Behind a small wheel drive sits an encoder board that needs a dust cap. Datum: the axle's axis on the drive block's rear face, z pointing toward the block.

The block measures 36 × 22 mm, from x = -25 to 11. The cap fills the space to a bracket's floor at z = -12.7, inside a sleeve with 0.2 mm of play. A rib of 1.9 mm radius runs down the sleeve at x = -25. Four M2 screws at x = 8 and -22, y = ±8, pull bracket, cap and block together.

The motor, 10 × 12 mm (x by y), is a 12 mm round can with two flats. It stands at x = -12.75 and passes out at the back, into a closed pocket in the bracket's floor that also covers the leads and keeps dust out there. Two leads run from it to the board at x = -4.6, y = ±1.8. The board spans x = -6.4 to 9 and y = ±9, with its two corners at x = 9 cut off by 6 mm each way, underside at z = -9; two screw heads hang 2 mm below it at (-4, ±6.7). Its socket, 4.25 × 10.75 mm at x = 3.5, also passes out. A foam ring round the socket, 7.85 × 14.35 mm with round ends, seals when squeezed from 3 to 2.2 mm. Eight a year.

The cap is a thin box that also has to carry the clamping force of four screws. Sintered PA12 gives both in one piece, printed open side up.

It is 12.7 mm deep, so it fills the space between block and bracket. The sides are 1.2 mm thick and the floor 1 mm, which leaves 0.7 mm under the board's screw heads. Solid corners round the four screws take the clamping, so the thin sides don't have to.

A groove of 2.1 mm radius clears the sleeve's rib, and the wall follows it inside at the same thickness.

The floor has openings for the motor, with 0.5 mm all round, for the leads and for the socket. Round the socket the floor rises to 1.5 mm. That puts the foam's seat at z = -11.2, exactly 2.2 mm under the board.

The model, in CadQuery:

```python
"""Encoder cap. z = 0 lies on the bearing block."""

import math
import cadquery as cq

M2_CLEAR = 2.4
CASE_H, CASE_X0, CASE_R = 22, -25, 1.5
CASE_X1 = CASE_H / 2
KEY_D = 4.2  # a groove down the motor's end takes the bracket's rib, so the drive goes in one way only
MODULE = 0.5
PINION_TEETH = 17
GEAR_TEETH = 34
MOTOR_X = -MODULE * (PINION_TEETH + GEAR_TEETH) / 2
COVER_T = 10
BLOCK_T = 13.5
CAP_L = 12.7
CAP_WALL = 1
BLOCK_Z = -COVER_T - BLOCK_T
CAP_Z = BLOCK_Z - CAP_L
CASE_SCREWS = [(x, y) for x in (8, -22) for y in (-8, 8)]
SENSOR_T = 1
SENSOR_GAP = 8
SENSOR_Z = BLOCK_Z - SENSOR_GAP - SENSOR_T
SENSOR_SOCKET_X, MOTOR_PADS = 3.5, ((-4.6, 1.8), (-4.6, -1.8))
MOTOR_W = 12
MOTOR_H = 10
GH_L = 10.75
GH_W = 4.25
GASKET_GAP = 2.2
GASKET_OUT = 1.8


def rounded_block(points, width, height, radius, depth):
    """Blocks with rounded corners, from z = 0 down."""
    return (
        cq.Workplane("XY")
        .pushPoints(points)
        .rect(width, height)
        .extrude(-depth)
        .edges("|Z")
        .fillet(radius)
    )


def case_block(depth, grow=0):
    """The block's section, which the cap shares; a negative grow gives the cap's inside."""
    block = rounded_block(
        [((CASE_X0 + CASE_X1) / 2, 0)],
        CASE_X1 - CASE_X0 + 2 * grow,
        CASE_H + 2 * grow,
        max(CASE_R + grow, 0.5),
        depth,
    )
    key = cq.Workplane("XY").moveTo(CASE_X0, 0).circle(KEY_D / 2 - grow).extrude(-depth)
    return block.cut(key)


posts = rounded_block(
    [(x + math.copysign(1, x), y + math.copysign(1, y)) for x, y in CASE_SCREWS],
    6.6, 6.6, 2.3, CAP_L,
)
inside = case_block(CAP_L - CAP_WALL, -1.2).cut(posts)

# the gasket's seat
seat = (
    cq.Workplane("XY", origin=(0, 0, -CAP_L))
    .moveTo(SENSOR_SOCKET_X, 0)
    .slot2D(GH_L + 2 * GASKET_OUT + 1, GH_W + 2 * GASKET_OUT + 1, 90)
    .extrude(SENSOR_Z - GASKET_GAP - CAP_Z)
)

motor = rounded_block([(MOTOR_X, 0)], MOTOR_H + 1, MOTOR_W + 1, 3, CAP_L)
pads = cq.Workplane("XY").moveTo(MOTOR_PADS[0][0] - 1, 0).rect(6, 7).extrude(-CAP_L)
socket = rounded_block([(SENSOR_SOCKET_X, 0)], GH_W + 1, GH_L + 1, 0.8, CAP_L)
screws = cq.Workplane("XY").pushPoints(CASE_SCREWS).circle(M2_CLEAR / 2).extrude(-CAP_L)

result = (
    case_block(CAP_L)
    .cut(inside)
    .union(seat)
    .cut(motor)
    .cut(pads)
    .cut(socket)
    .cut(screws)
)
```
